The drive end of a 57 mm brushless motor needs a cap that holds the front bearing and bolts the motor to a gearbox. Taking the mounting face as zero and counting toward the motor, a 10 x 26 x 8 bearing sits at 1.5 to 9.5 mm, pushed forward by about 30 N, and the motor's shell begins at 12 mm with a 52 mm bore. The shell is 57 mm square, with its corners cut back to 19 mm from the centre lines. The gearbox has a 38.1 mm pilot bore, 6 mm deep, and four M5 threads on a 47.14 mm square, whose screws have 8 mm heads and come from the motor side. Four M3 tie screws, with heads 5.6 mm wide and 2.4 mm high, enter from the front at 15.5 mm across and 25.4 mm up or down from the axis. A 10 mm shaft turns through it at 3,000 rpm, and the torque is 1.0 N m at peak. Make 20,000 a year.

Bearing seat, pilot and shell spigot must share one axis, while the rest only has to be light. That suits an A380 die casting with 1 degree of draft, turned from both sides.

The pilot is 38.05 mm across and 1.6 mm high. The spigot toward the shell is 51.95 mm and 2 mm long. The bearing's pocket has a floor at 1.5 mm, which takes the 30 N push, and an 11 mm hole clears the shaft by 0.5 mm.

A full square flange, 5 mm thick, carries the four M5 screws. Behind it the corners are cut back like the shell's, so heads and key have a straight way in.

The tie screws' heads sink into nicks 3 mm deep, 0.6 mm below the mounting face, and the nicks run out to the top and the underside. Round the bearing's boss the inside is hollowed to a 3 mm floor, which saves metal and leaves room for the winding.

The part in OpenSCAD (millimetres):

```openscad
// Front cap.

$fn = 192;
eps = 0.001;

DRAFT = 1.5;
LEAD_IN = 0.5;
FRONT_BEARING = [10, 26, 8];  // 6000
FRONT_BEARING_Z = 1.5;        // from the motor's flange
PILOT_D = 38.1;
MOTOR_HOLES = 47.14;
MOTOR_W = 57;
NOTCH = 19;
NOTCH_EDGE = 2;
FLANGE_CORNER = 3.5;
FLANGE_T = 5;
FLANGE_HOLE = 5.5;
FRONT_L = 12;
CAP_DRAFT = 1;
CAP_STOCK = 0.4;
MOTOR_PILOT_D = 38.05;
PILOT_L = 1.6;
SHAFT_HOLE = 11;
CAP_ROOM_R = 23.8;
TIE_X = 15.5;
TIE_Y = 25.4;
TIE_HOLE = 3.4;
TIE_NICK_W = 6.4;
TIE_NICK_DEEP = 3;
SHELL_BORE = 52;
CAP_SPIGOT_L = 2;
CAP_PLAY = 0.05;
CAP_FLOOR = 3;

function xy(p) = [p.x, p.y];
function unit(v) = v / norm(v);

// The arc that rounds corner b, between its neighbours a and c, by the radius b[2].
function corner_arc(a, b, c) =
    let (
        r = b[2],
        u = unit(xy(a) - xy(b)),
        v = unit(xy(c) - xy(b)),
        half = acos(u * v) / 2,
        centre = xy(b) + unit(u + v) * r / sin(half),
        first = xy(b) + u * r / tan(half) - centre,
        start = atan2(first.y, first.x),
        turn = sign(u.y * v.x - u.x * v.y) * (180 - 2 * half),
        steps = 24
    )
    [for (i = [0:steps]) centre + r * [cos(start + turn * i / steps), sin(start + turn * i / steps)]];

// The points of a polygon; a third number rounds that corner.
function outline(points) =
    let (n = len(points))
    [for (i = [0:n - 1])
        each (len(points[i]) > 2
            ? corner_arc(points[(i + n - 1) % n], points[i], points[(i + 1) % n])
            : [points[i]])];

// A round end at the origin, with flanks that run off toward +x and widen by the draft;
// it narrows by `angle` as it rises.
module tongue(radius, length, height, angle, flare = DRAFT) {
    inset = height * tan(angle);
    root = radius + length * sin(flare);
    hull() {
        cylinder(h = height, r1 = radius, r2 = radius - inset);
        translate([length, 0, 0])
            cylinder(h = height, r1 = root, r2 = root - inset);
    }
}

// What is turned off a casting: all that lies beyond the profile, as far as `reach` along z.
module skim(profile, reach) {
    first = profile[0];
    last = profile[len(profile) - 1];
    rotate_extrude()
        polygon(concat(profile, [[last.x, first.y + reach], [first.x, first.y + reach]]));
}

module pocket_bore(profile) {
    rotate_extrude()
        polygon(concat([[0, profile[0].y]], profile, [[0, profile[len(profile) - 1].y]]));
}

CORNERS = [[1, 1], [-1, 1], [-1, -1], [1, -1]];
MOTOR_SCREWS = [for (c = CORNERS) c * MOTOR_HOLES / 2];
TIES = [for (c = CORNERS) [c.x * TIE_X, c.y * TIE_Y]];

// The motor's section as [x, y, corner radius]: square, with its corners relieved for the mounting screws.
// `inset` draws the whole outline inward, arcs included.
function motor_corners(grow = 0, inset = 0) =
    let (
        side = MOTOR_W / 2 + grow - inset,
        notch = NOTCH + grow - inset,
        edge = NOTCH_EDGE - inset,
        corner = [
            [side, notch, edge],
            [notch, notch, MOTOR_HOLES / 2 - NOTCH + inset],
            [notch, side, edge]
        ]
    )
    [for (c = CORNERS, i = [0:2])
        let (p = corner[c.x * c.y > 0 ? i : 2 - i])
        [c.x * p.x, c.y * p.y, p[2]]];

// The motor's section from the parting line on, narrowing by the draft.
module cap_block(grow, length) {
    height = length + CAP_STOCK;
    low = outline(motor_corners(grow));
    high = outline(motor_corners(grow, height * tan(CAP_DRAFT)));
    n = len(low);
    polyhedron(
        points = concat(
            [for (p = low) [p.x, p.y, -CAP_STOCK]],
            [for (p = high) [p.x, p.y, length]],
            [[0, 0, -CAP_STOCK], [0, 0, length]]
        ),
        faces = [
            for (i = [0:n - 1])
                let (j = (i + 1) % n)
                each [
                    [2 * n, i, j],
                    [i, n + i, n + j],
                    [i, n + j, j],
                    [2 * n + 1, n + j, n + i]
                ]
        ],
        convexity = 6
    );
}

// The square flange, narrowing by the draft.
module flange(grow) {
    height = FLANGE_T + CAP_STOCK;
    at = MOTOR_W / 2 + grow - FLANGE_CORNER;
    hull()
        for (c = CORNERS)
            translate([c.x * at, c.y * at, -CAP_STOCK])
                cylinder(h = height, r1 = FLANGE_CORNER, r2 = FLANGE_CORNER - height * tan(CAP_DRAFT));
}

// The room inside a cap, round its bearing boss, with the bearing's pocket as cast; open toward the shell
function cap_hollow(open_z, floor_z, boss_z, bearing) =
    let (wall = CAP_ROOM_R, boss = bearing[1] / 2 + 2.6, pocket = bearing[1] / 2)
    [
        [wall, open_z],
        [wall - 0.6, floor_z, 1],
        [boss + 0.4, floor_z, 1],
        [boss, boss_z],
        [pocket - 0.3, boss_z]
    ];

FRONT_SEAT_END = FRONT_BEARING_Z + FRONT_BEARING[2];
FRONT_SPIGOT_D = SHELL_BORE - CAP_PLAY;
FRONT_TOP = FRONT_L + CAP_SPIGOT_L;

module front_cap_outside() {
    grow = FRONT_L * tan(CAP_DRAFT);
    pilot = PILOT_D / 2 + CAP_STOCK;
    spigot = FRONT_SPIGOT_D / 2 + CAP_STOCK;

    flange(grow - eps);
    cap_block(grow, FRONT_L + CAP_STOCK);
    rotate_extrude()
        polygon([
            [0, -PILOT_L - CAP_STOCK],
            [pilot - 0.1, -PILOT_L - CAP_STOCK],
            [pilot, 0],
            [spigot, FRONT_L],
            [spigot - 0.1, FRONT_TOP],
            [0, FRONT_TOP]
        ]);
}

// Room for the tie screws' heads, open to the top and the underside.
module tie_nicks() {
    for (p = TIES)
        translate([p.x, p.y, -1])
            rotate([0, 0, 90 * sign(p.y)])
                tongue(TIE_NICK_W / 2, 5, TIE_NICK_DEEP + 1, 2 * DRAFT);
}

module front_cap_casting() {
    pocket = FRONT_BEARING[1] / 2;
    top = FRONT_TOP + 1;
    difference() {
        front_cap_outside();
        rotate_extrude()
            polygon(outline(concat(
                [[0, top]],
                cap_hollow(top, CAP_FLOOR, FRONT_SEAT_END, FRONT_BEARING),
                [
                    [pocket - 0.7, FRONT_BEARING_Z + CAP_STOCK],
                    [pocket - 3, FRONT_BEARING_Z + CAP_STOCK],
                    [pocket - 3.1, FRONT_BEARING_Z - 0.6],
                    [SHAFT_HOLE / 2 + 0.1, FRONT_BEARING_Z - 0.6],
                    [SHAFT_HOLE / 2, -PILOT_L - 1],
                    [0, -PILOT_L - 1]
                ]
            )));
        tie_nicks();
    }
}

FRONT_INSIDE = [
    [FRONT_SPIGOT_D / 2 - 0.3 - eps, FRONT_TOP + eps],
    [FRONT_SPIGOT_D / 2, FRONT_TOP - 0.3],
    [FRONT_SPIGOT_D / 2, FRONT_L],
    [MOTOR_W * 0.65, FRONT_L]
];
FRONT_SEAT = [
    [FRONT_BEARING[1] / 2 + LEAD_IN + eps, FRONT_SEAT_END + eps],
    [FRONT_BEARING[1] / 2, FRONT_SEAT_END - LEAD_IN],
    [FRONT_BEARING[1] / 2, FRONT_BEARING_Z]
];
FRONT_PILOT = [
    [SHAFT_HOLE / 2 - 1, -PILOT_L],
    [MOTOR_PILOT_D / 2 - 0.3, -PILOT_L],
    [MOTOR_PILOT_D / 2, 0.3 - PILOT_L],
    [MOTOR_PILOT_D / 2, 0],
    [MOTOR_W * 0.72, 0]
];

difference() {
    front_cap_casting();
    skim(FRONT_INSIDE, 4);
    skim(FRONT_PILOT, -4);
    pocket_bore(FRONT_SEAT);
    for (p = MOTOR_SCREWS)
        translate([p.x, p.y, -1])
            cylinder(h = FLANGE_T + 2, d = FLANGE_HOLE);
    for (p = TIES)
        translate([p.x, p.y, TIE_NICK_DEEP - 0.5])
            cylinder(h = FRONT_L - TIE_NICK_DEEP + 1.5, d = TIE_HOLE);
}
```
